Idler wheel for a small conveyor that carries plastic straws on two round belts.

The belts are polyurethane, 4 mm thick. Their centre lines run side by side, 4.5 mm apart, and must pass 19 mm from the wheel's axis. The wheel turns on a 625 ball bearing (5 x 16 x 5 mm) centred on the plane midway between the belts. An M5 cap screw with an 8.5 mm head holds the bearing's inner ring from the front, against a spacer 8 mm in diameter behind it. The wall that carries the screw is 9 mm behind the mid-plane.

Belt speed is 1 m/s, about 500 rpm. Each belt pulls with some 20 N, so a wheel that they wrap halfway sees 80 N. Straws may shed a little liquid. Four go in each machine and we build 40 machines a year.

The belts fix the rim: two round-bottomed grooves of 2 mm radius, centred 19 mm from the axis, so each belt lies half sunk in a wheel of 38 mm. At 4.5 mm spacing only a 0.5 mm knife edge would stand between the grooves. It is turned down by 1 mm, where the rib is about 1 mm thick.

The wheel is 12 mm wide, which leaves 3 mm to the wall. The bearing's seat opens to the front, where the screw head has room, and ends on a shoulder that sets the bearing on the mid-plane. A 13 mm opening through the shoulder clears the spacer.

I turn it from 6061 bar and anodise it against the liquid. The seat is 0.03 mm over the bearing, which is bonded in; 80 N is little for that joint.

CAD program (build123d, mm):

```python
"""Conveyor wheel."""

import math
from build123d import *

LEAD_IN = 0.4
BOND_GAP = 0.03
CONVEYOR_R = 19
ROUND_BELT_D = 4
ROUND_BELT_GAP = 4.5
WHEEL_W = 12
RIB_DROP = 1  # the rib between a wheel's two grooves ends so far under its rim
CUT = Mode.SUBTRACT


def blended(corners):
    """The closed wire through corners (u, v) or (u, v, radius)."""
    spots, turns = [Vector(*c[:2]) for c in corners], []
    for k, corner in enumerate(corners):
        at, radius = spots[k], corner[2] if len(corner) > 2 else 0
        back, on = (spots[k - 1] - at).normalized(), (spots[(k + 1) % len(spots)] - at).normalized()
        half = math.radians(back.get_angle(on)) / 2
        reach = radius / math.tan(half)
        turns.append((at + back * reach, at + (back + on).normalized() * (radius / math.sin(half) - radius), at + on * reach) if radius else (at,))
    arcs = [Edge.make_three_point_arc(*turn) for turn in turns if len(turn) == 3]
    return Wire(arcs + [Edge.make_line(a[-1], b[0]) for a, b in zip(turns, turns[1:] + turns[:1]) if (a[-1] - b[0]).length > 1e-6])


def outline(plane, corners):
    return plane * Face(blended(corners))


def oblong(us, vs, radius=0):
    return [(us[0], vs[0], radius), (us[1], vs[0], radius), (us[1], vs[1], radius), (us[0], vs[1], radius)]


def about(middle, size):
    return middle - size / 2, middle + size / 2


def turned(profile, place=Location(), mode=Mode.ADD):
    """Revolves the corners (r, z) about the z of place."""
    plane = Plane(place)
    revolve(place * outline(Plane.XZ, profile), Axis(plane.origin, plane.z_dir), mode=mode)


def grooved_rim(radius):
    """The corners of a wheel's rim for two round belts, front to back."""
    half, r = WHEEL_W / 2, ROUND_BELT_D / 2
    rim = [(radius - 0.4, -half), (radius, 0.4 - half)]
    for z in (-ROUND_BELT_GAP / 2, ROUND_BELT_GAP / 2):
        rim += [(radius, z - r), (radius - r, z - r, r), (radius - r, z + r, r), (radius, z + r)]
    return rim + [(radius, half - 0.4), (radius - 0.4, half)]


def drop_rib(radius):
    turned(oblong((radius - RIB_DROP, radius + 1), about(0, ROUND_BELT_GAP)), mode=CUT)


radius = CONVEYOR_R

half, seat = WHEEL_W / 2, (16 + BOND_GAP) / 2  # a 625 bearing is bonded in
with BuildPart() as part:
    turned([(seat + LEAD_IN, -half), *grooved_rim(radius), (6.5, half), (6.5, 2.5), (seat, 2.5), (seat, LEAD_IN - half)])
    drop_rib(radius)

result = part.part
```
